Between the shoulder of a ball screw and its thrust bearing, the full axial force has to cross a gap. Distances are along the screw from the bearing's face.

- Screw: 10 mm journal; the shoulder is 12 mm across and lies at 4 mm.
- Bearing: inner ring from 10 to 15.1 mm diameter, its edges rounded. The seal and outer ring beside it must not be touched.
- Housing: the piece turns inside a fixed 15 mm bore.
- Force: 1000 N in service and 3.4 kN if the axis jams, at up to 3000 rpm.
- It is pushed on by hand and clamped by a nut beyond the bearings.
- 1000 a year.

The screw's shoulder is only 1 mm wide, and the bearing's rounded edge would use up part of that. A collar between them gives the inner ring a broader seat.

I make it 13.5 mm across. That stays on the inner ring and leaves 0.75 mm all round in the housing. Its outer edges are chamfered by 0.3 mm, and the bearing's bore edge may be rounded by up to 0.6 mm, so the two touch from 11.2 to 12.9 mm diameter. That is about 32 mm², on which 3.4 kN presses at 106 MPa. On the screw's side the contact is about 34 mm² and sees 100 MPa. C45 takes both without hardening.

The bore is reamed to 10.05 mm, so it slides over the journal by hand yet stays centred. It is turned from bar to 4 mm long, and blackened.

CAD program (CadQuery, mm):

```python
"""Thrust collar."""

import cadquery as cq

FIXED_BORE = 10
COLLAR_D, COLLAR_BORE, COLLAR_L, COLLAR_EDGE = 13.5, FIXED_BORE + 0.05, 4, 0.3

result = (
    cq.Workplane("XY")
    .circle(COLLAR_D / 2)
    .extrude(COLLAR_L)
    .faces("<Z or >Z")
    .edges()
    .chamfer(COLLAR_EDGE)
    .faces(">Z")
    .workplane()
    .hole(COLLAR_BORE)
)
```
